- Job: the outer cover of the left side of a desktop disc publisher. It hides the shell's joints and gives the side its finished look, with no fixings in sight.
- Datum: x outward from the machine's middle, y rearward from the bins' centre line, z up from the table.
- Shell: a 3 mm wall, its face at x 217.5 at z 6, leaning inward 1.2°. Between y 64 and 147 it carries a land 0.7 mm proud.
- Shell holes: 2.7 mm, at (y, z) = (112, 40), (250, 40), (125, 150) and (238, 150). At the first and the third, a flat seat of 6.4 mm is sunk through the land to the wall's face. They can be reached from inside.
- Lid: its shut edge runs from (25, 6) through (33, 115) to (54, 202); follow it closely. From there it runs on to (146, 220), and the panel's top must stay below it.
- Rear of the shell: from (340, 6) to (324, 181), to be covered.
- Room: out to x 232.
- Load: handling, and the edge of the open lid (0.9 kg), which may lean on its top. Indoors, up to 35 °C.
- 3,000 a year.

This is a large visible cover with little load, and 3,000 a year pays for a mould, so it is injection moulded in ABS with a 2.5 mm wall. It is a shallow dish drawn straight outward, with 1.5° of draft on its sides and the gate hidden underneath.

A flat face over 300 mm long would show any warp. The face is therefore barrelled at a radius of 3,200 mm, which puts the middle about 3.5 mm further out than the front edge.

Four bosses stand on the shell's wall and take 2.2 mm screws from inside. Their blind holes leave at least 1.6 mm of skin. The rim stops 0.9 mm off the shell's face and so clears the 0.7 mm land: the panel sits on its bosses and can't rock on its edge.

The front edge follows the lid's curve. The outer edges are rounded by 1.5 mm, except along the foot.

The model, in CadQuery:

```python
"""Left panel. Here x runs to the machine's right, so outward is -x."""

import math
import cadquery as cq

BOSS = 6.4
SMALL_PILOT = 1.7
SMALL_BOSS = 4.6
LEAN = 1.2
FLOOR = 6
HALF_WIDTH = 217.5  # at the floor
PANEL_HALF, PANEL_CROWN_Y, PANEL_R, PANEL_LEAN, PANEL_WALL = 226, 175, 3200, 1.5, 2.5
PANEL_FOOT, PANEL_BELLY, PANEL_TOP = (25, FLOOR), (33, 115), (53, 198)
PANEL_CREST, PANEL_TAIL, PANEL_HEEL = (185, 202.5), (324, 182), (342, FLOOR)
PANEL_SCREWS = [(112, 40), (250, 40), (125, 150), (238, 150)]
BLEND = 1.5
FAR = 420


def tan(degrees):
    return math.tan(math.radians(degrees))


def side_x(z):
    """Half the width of the shell at a height."""
    return HALF_WIDTH - (z - FLOOR) * tan(LEAN)


def panel_outline(inset=0):
    corners = (
        cq.Workplane("YZ", origin=(-212, 0, 0))
        .moveTo(*PANEL_FOOT)
        .lineTo(*PANEL_HEEL)
        .lineTo(*PANEL_TAIL)
        .threePointArc(PANEL_CREST, PANEL_TOP)
        .threePointArc(PANEL_BELLY, PANEL_FOOT)
        .close()
    )
    wire = corners.val().fillet2D(4, corners.vertices("not <Z").vals())
    return wire.offset2D(-inset, "intersection")[0] if inset else wire


def panel_inside():
    """All that lies inside the rim of a side panel."""
    return (
        cq.Workplane("XZ")
        .polyline([(0, -60), (-side_x(-60) - 0.9, -60), (-side_x(280) - 0.9, 280), (0, 280)])
        .close()
        .extrude(FAR, both=True)
    )


def panel_body(inset=0):
    """A side panel's outside, or with an inset its hollow."""
    x = PANEL_HALF - inset

    def sag(y):
        return (-(x - PANEL_R + math.sqrt(PANEL_R ** 2 - (y - PANEL_CROWN_Y) ** 2)), y)

    crown = (
        cq.Workplane("XY", origin=(0, 0, FLOOR - 20))
        .moveTo(0, 0)
        .lineTo(*sag(0))
        .threePointArc(sag(PANEL_CROWN_Y), sag(360))
        .lineTo(0, 360)
        .close()
        .extrude(240 - (FLOOR - 20))
        .rotate((-PANEL_HALF, 0, FLOOR), (-PANEL_HALF, 1, FLOOR), PANEL_LEAN)
    )
    return (
        cq.Workplane("YZ", origin=(-212, 0, 0))
        .add(panel_outline(inset))
        .toPending()
        .extrude(-(230 - 212), taper=1.5)
        .intersect(crown)
    )


panel = panel_body().faces("<X").edges("not <Z").fillet(BLEND)
panel = panel.cut(panel_body(PANEL_WALL)).cut(panel_inside())

for y, z in PANEL_SCREWS:
    seat = side_x(z - BOSS / 2)
    base = cq.Plane(origin=(-seat, y, z), xDir=(0, 1, 0), normal=(-1, 0, 0))
    boss = (
        cq.Workplane(base)
        .circle((SMALL_BOSS + 0.4) / 2)
        .extrude(230 - seat, taper=-0.5)
        .intersect(panel_body(1))
    )
    pilot = cq.Workplane(base).circle(SMALL_PILOT / 2).extrude(side_x(z) + 5.5 - seat)
    panel = panel.union(boss).cut(pilot)

result = panel
```
